This is the underside of a drone's wing, from the fuselage to the first joint on the right. Datum: fuselage centre, x right, y forward, chord plane z = 0.

- Outside shape: front edge y = 145, rear edge y = -157. It is about 12 mm deep at most and 7.2 mm at y = -60, then runs straight to the rear edge.
- From x = 130 inward to x = 83, through the fuselage wall, both edges spread by up to 22 mm to meet a cover above. The outer end is at x = 662.
- A foam core backs it from x = 133 to 659, with a rib at each end of the core; outward of x = 130 the wing's upper skin meets it along both edges. All are bonded.
- Passing through: four lugs, 5 x 9 mm, at x = 483 and 517, y = 109 and -80; two 20 mm sockets at x = 463, y = 23 and -12; one 8 mm plunger at x = 653, y = -42.
- Surfaces warm by 40 K in the sun.
- No fibre laminating; 100 a year.

With a core behind nearly the whole surface, the skin only has to hold shape and share the load, so it can be very thin. I form it from 0.3 mm polycarbonate in a hollow mould, which gives the outer face its exact shape and costs little for 100 a year.

Inward of x = 130 the section spreads in a smooth blend to the cover's edge; outward it is constant. The skin stops 0.1 mm short of the joint.

All openings are drilled after forming, because holes would tear or stretch in the mould. The lugs get round 13 mm holes, which clear their 10.3 mm diagonal. The sockets get 20.5 mm and the plunger 9 mm. The sun would lengthen free sheet by 67e-6 x 40 = 0.27%, so the bond to the core must cover the whole face, or the skin would buckle between glue lines. As drawn, the 47 mm inward of x = 130 miss this: they have no core, and their inner edge is free. Flat sheet held so buckles at about 1.2 x (0.3 / 47)^2 = 0.005%, so this strip will ripple in the sun. It must get a foam backing too, bonded all over and cut clear of the spars and the cover's frame.

The model, in build123d:

```python
"""Centre lower skin right."""

import math
from bisect import bisect
from collections import namedtuple
from build123d import *

SKIN = 0.3
GLUE = 0.1
SEAM = 0.09
WING_Z = 325
INCIDENCE = 3
NOSE_Y, HINGE_Y, TAIL_Y = 145, -60, -157  # leading edge, aileron hinge and trailing edge at the root
HINGE_ROOT = 15
UNDER = 0.48
SADDLE_X = 130
STUB_X = 83
CENTRE_END = 662
ROOT_BLEND = [(40, 34), (65, 31), (STUB_X, 22), (98, 8), (112, 2), (SADDLE_X, 0), (140, 0)]
REAR_SPAR = (-42, 4)
LOCK_AT = 9
PLUNGER_HOLE = 9
PHASE_LANES = (23, -12)
BOOM_PLUG_X = 463
PHASE_D = 20
BOOM_X = 500
BOOM_Z = 298
CLAMP_SCREWS = 34
WING_CLAMPS = (110, -80)
Foil = namedtuple("Foil", "nose hinge tail high slope under sweep", defaults=(0,))
WING_SLOPE = HINGE_ROOT / (HINGE_Y - TAIL_Y)
ROOT_FOIL = Foil(NOSE_Y, HINGE_Y, TAIL_Y, HINGE_ROOT, WING_SLOPE, UNDER)
WING = Pos(0, 0, WING_Z) * Rot(INCIDENCE, 0, 0)


def at(place, *point):
    return (place * Pos(*point)).position


def way(place, *direction):
    return at(place, *direction) - place.position


def steps(first, last, count):
    return [first + (last - first) * k / (count - 1) for k in range(count)]


def smooth(rows, x):
    """The row at x, on curves that pass through the given rows and never overshoot them."""
    rates = [[(v - u) / (b[0] - a[0]) for u, v in zip(a, b)] for a, b in zip(rows, rows[1:])]
    slopes = [rates[0], *([2 * p * q / (p + q) if p * q > 0 else 0 for p, q in zip(a, b)] for a, b in zip(rates, rates[1:])), rates[-1]]
    k = min(max(bisect([r[0] for r in rows], x) - 1, 0), len(rows) - 2)
    h = rows[k + 1][0] - rows[k][0]
    t = (x - rows[k][0]) / h
    return [(1 + 2 * t) * (1 - t) ** 2 * a + t * (1 - t) ** 2 * h * p + t * t * (3 - 2 * t) * b + t * t * (t - 1) * h * q for a, b, p, q in zip(rows[k], rows[k + 1], slopes[k], slopes[k + 1])][1:]


def lines(*points):
    return [Edge.make_line(a, b) for a, b in zip(points, points[1:])]


def spline(points, closed=False):
    return Edge.make_spline([Vector(p) for p in points], periodic=closed, parameters=list(range(len(points) + closed)))


def bar(d, start, end):
    start, end = Vector(start), Vector(end)
    return Solid.make_cylinder(d / 2, (end - start).length, Plane(start, z_dir=end - start))


def naca(s):
    return 5 * (0.2969 * s**0.5 - 0.126 * s - 0.3516 * s**2 + 0.2843 * s**3 - 0.1036 * s**4)


def contour(foil, side, inset=0.0, short=0.0, start=0.0):
    """(y, z) of the upper (1) or lower (-1) surface, from the leading edge to short of the hinge, where it has the foil's height and slope."""
    share = 1 if side > 0 else foil.under
    front, chord, high, slope = foil.nose - foil.hinge, foil.nose - foil.tail, foil.high * share, foil.slope * share
    rate = (naca(front / chord + 1e-4) - naca(front / chord - 1e-4)) / 2e-4 / chord
    full = (-slope - 4 * high / front) / (rate - 4 * naca(front / chord) / front)
    height = lambda d: full * naca(d / chord) + (high - full * naca(front / chord)) * (d / front) ** 4
    points = []
    for t in steps(start, 1, 13):
        d = (front - short) * t * t
        angle = math.atan2(height(d + 1e-3) - height(d - 1e-3), 2e-3) if t else math.pi / 2
        points.append((foil.nose - d - inset * math.sin(angle) * math.hypot(1, foil.sweep), side * (height(d) - inset * math.cos(angle))))
    return points


def surface(x, foil, side, inset=0.0, short=None, floor=SEAM):
    """The edges of one surface at x, and its two ends. Without short, it runs on straight behind the hinge, down to floor."""
    points = [Vector(x, y, z) for y, z in contour(foil, side, inset, short or 0)]
    points[0] = Vector(x, points[0].Y, side * SEAM)
    if short is not None:
        return [spline(points)], points[0], points[-1]
    slope = foil.slope * (1 if side > 0 else foil.under)
    end = Vector(x, points[-1].Y - (abs(points[-1].Z) - floor) / slope, side * floor)
    return [spline(points), *lines(points[-1], end)], points[0], end


def skin_section(x, foil, side, short=None, thick=SKIN):
    outer, a, b = surface(x, foil, side, 0, short)
    inner, c, d = surface(x, foil, side, thick, short)
    return Wire([*outer, *lines(b, d), *inner[::-1], *lines(c, a)])


def blend_foil(x):
    more = smooth(ROOT_BLEND, x)[0]
    return Foil(NOSE_Y + more, HINGE_Y, TAIL_Y - more, HINGE_ROOT, HINGE_ROOT / (HINGE_Y - TAIL_Y + more), UNDER, more - smooth(ROOT_BLEND, x + 1)[0])


def drilled_wing_holes():
    """Point, way and diameter of each hole: for the booms' lugs, which lean 3 degrees forward from z, for the sockets, and for the panel lock's plunger."""
    back, up = WING.inverse(), way(WING.inverse(), 0, 0, 1)
    lugs = [(at(back, BOOM_X + s * CLAMP_SCREWS / 2, y, BOOM_Z + 19), up, 13) for y in WING_CLAMPS for s in (1, -1)]
    sockets = [(Vector(BOOM_PLUG_X, y, -10), Vector(0, 0, 1), PHASE_D + 0.5) for y in PHASE_LANES]
    return [*lugs, *sockets, (Vector(CENTRE_END - LOCK_AT, REAR_SPAR[0], -8), Vector(0, 0, 1), PLUNGER_HOLE)]


def bores(holes):
    return [bar(d, p - v * 6, p + v * 8) for p, v, d in holes]


with BuildPart() as part:
    loft([Face(skin_section(x, blend_foil(x), -1)) for x in steps(STUB_X, SADDLE_X, 6)])
    extrude(Face(skin_section(SADDLE_X, ROOT_FOIL, -1)), CENTRE_END - GLUE - SADDLE_X, dir=(1, 0, 0))
    add(bores(drilled_wing_holes()), mode=Mode.SUBTRACT)

result = part.part
```
